When a fuse tube drops open it swings down between two cheeks 43 mm apart, and this part stops it. It mounts on a cross wall 6 mm thick with an 8 mm hole, reachable from the front only. The wall ends 8 mm below the hole's centre. Measured from the wall's front face and the hole's centre, the tube's brass collar arrives upright, 41 mm in diameter, its axis 49 mm in front, covering heights from 6.5 to 30.5 mm below. A screw head 8 mm wide sticks out of the collar to 20.4 mm from the wall, 18.5 mm below the hole. The fall brings an estimated 2.7 J, to be absorbed in about 7 mm. Sun, ozone and frost for 25 years; 20,000 pieces a year.

Stopping 2.7 J in 7 mm means a mean force of about 390 N, which a solid block of rubber can give. EPDM stands sun and ozone, and compression moulding suits so thick a piece.

The block is 34 mm wide and reaches 32 mm from the wall, sloping down to meet the collar. Its face is hollowed to the collar's 41 mm, so the blow spreads over the middle 23 mm of the width, less a groove, and not along a line. The collar touches the block from 6.5 to 19 mm below the hole. Down to the wall's lower edge, at 8 mm, about 29 mm of rubber lie behind the hollow, and 7 mm squeezes that by a quarter. Below the edge the rubber thins to about 11 mm at the underside and has no wall behind it, so there it bends back as well. The 7 mm are therefore an estimate, still to be tried with a falling tube. The groove, 10 mm wide, clears the screw head by 3.4 mm at first touch; in a full fall the head meets rubber too.

An 8 mm stem passes through the wall and ends in a barb, 9.6 mm at the wall and 6.4 mm at its tip. It snaps in from the front without tools.

CAD program (CadQuery, mm):

```python
"""Buffer. Snapped into the cross wall; its face cradles the tube's collar, and gives about 7 mm under the falling tube.

The wall's front face lies at X = 38, the hole's centre at Y = 0, Z = 19; X points to the front and Z up.
"""

import cadquery as cq

BLEND = 1
HINGE_X = 105
WALL_X, WALL_Z = (32, 38), 11  # cross wall behind the buffer
BUFFER_W, BUFFER_NOSE, BUFFER_Z = 34, 70, (0, 19)
BUFFER_HEEL, GROOVE_W, GROOVE_L = 56, 10, 15  # the groove clears the collar screw
STEM_Z, STEM_D, BARB, BARB_L = 19, 8, 0.8, 5
OFFSET = 18
COLLAR_D = 41

(behind, back), (low, high) = WALL_X, BUFFER_Z

body = (
    cq.Workplane("XZ")
    .polyline([
        (back, WALL_Z),
        (BUFFER_HEEL, low),
        (BUFFER_NOSE, low),
        (BUFFER_NOSE, high),
        (back, 2 * STEM_Z - WALL_Z),
    ])
    .close()
    .extrude(BUFFER_W / 2, both=True)
    .edges("|Y")
    .fillet(BLEND)
)
collar = cq.Workplane("XY").center(HINGE_X - OFFSET, 0).circle(COLLAR_D / 2).extrude(2 * high)
groove = cq.Workplane("XY").center(BUFFER_NOSE, 0).slot2D(2 * GROOVE_L, GROOVE_W).extrude(2 * high)
stem = (
    cq.Workplane("XZ", origin=(0, 0, STEM_Z))
    .polyline([
        (behind - BARB_L, 0),
        (behind - BARB_L, STEM_D / 2 - BARB),
        (behind, STEM_D / 2 + BARB),
        (behind, STEM_D / 2),
        (back, STEM_D / 2),
        (back, 0),
    ])
    .close()
    .revolve(360, (0, 0, 0), (1, 0, 0))
)

result = body.cut(collar).cut(groove).union(stem)
```
